Under the helicopter a light tube carries the aerial wire from one landing strut to the other. This part joins an end of that tube to a strut; there are two per machine, so ten a year.

Datum is the strut's axis. The strut is a painted steel tube of 12 mm diameter, and the part can be slid on from its open end before the foot goes on. The aerial tube, also 12 mm, stands square to the strut, and their axes meet. It starts 9 mm from the datum. A 3.4 mm hole goes through it 17 mm from the datum, square to both tubes.

The tube weighs under 50 g and landings reach 3 g, so each joint carries less than 1 N. It must not slip or turn under engine vibration. Expect sun, dust and fuel mist.

With less than 1 N to carry, weight and effort matter more than strength. Two bores crossing at right angles would need several set-ups on a mill. Printed in PA12 they cost nothing extra, ten a year need no tool, and the material stands fuel.

The body is a block 18 x 40 x 16 mm. The strut's 12 mm bore goes right through, with 3 mm of wall at its sides. A 2 mm slit opens it on the far side from the tube, and an M3 screw 11 mm from the axis pulls it shut on the paint.

The aerial tube enters a 12.3 mm blind socket whose floor is 9 mm from the strut's axis. That leaves 3 mm between the two bores. A second 3.4 mm hole at 17 mm lines up with the tube's own, so one bolt stops it from sliding or turning.

The model, in OpenSCAD:

```openscad
// Aerial clamp. Clips on the strut (along z) and takes the tube's end (along y).

$fn = 96;

CLEAR_3 = 3.4;
STRUT_D = 12;
AERIAL_D = 12;
AERIAL_IN = 9;
AERIAL_BOLT = 17;

WIDTH = 18;
HEIGHT = 16;
BACK = -16;
FRONT = 24;
CORNER_R = 2;
SLOT = 2;
eps = 0.01;

module outline() {
    offset(r = CORNER_R)
        translate([-WIDTH / 2 + CORNER_R, BACK + CORNER_R])
            square([WIDTH - 2 * CORNER_R, FRONT - BACK - 2 * CORNER_R]);
}

module clamp() {
    difference() {
        linear_extrude(height = HEIGHT, center = true)
            outline();

        // strut
        cylinder(d = STRUT_D, h = HEIGHT + 2 * eps, center = true);

        // clamping slot
        translate([-SLOT / 2, BACK - eps, -HEIGHT / 2 - eps])
            cube([SLOT, -BACK + eps, HEIGHT + 2 * eps]);

        // aerial tube
        translate([0, AERIAL_IN, 0])
            rotate([-90, 0, 0])
                cylinder(d = AERIAL_D + 0.3, h = 16);

        // bolts
        for (y = [-11, AERIAL_BOLT])
            translate([0, y, 0])
                rotate([0, 90, 0])
                    cylinder(d = CLEAR_3, h = WIDTH + 2 * eps, center = true);
    }
}

clamp();
```
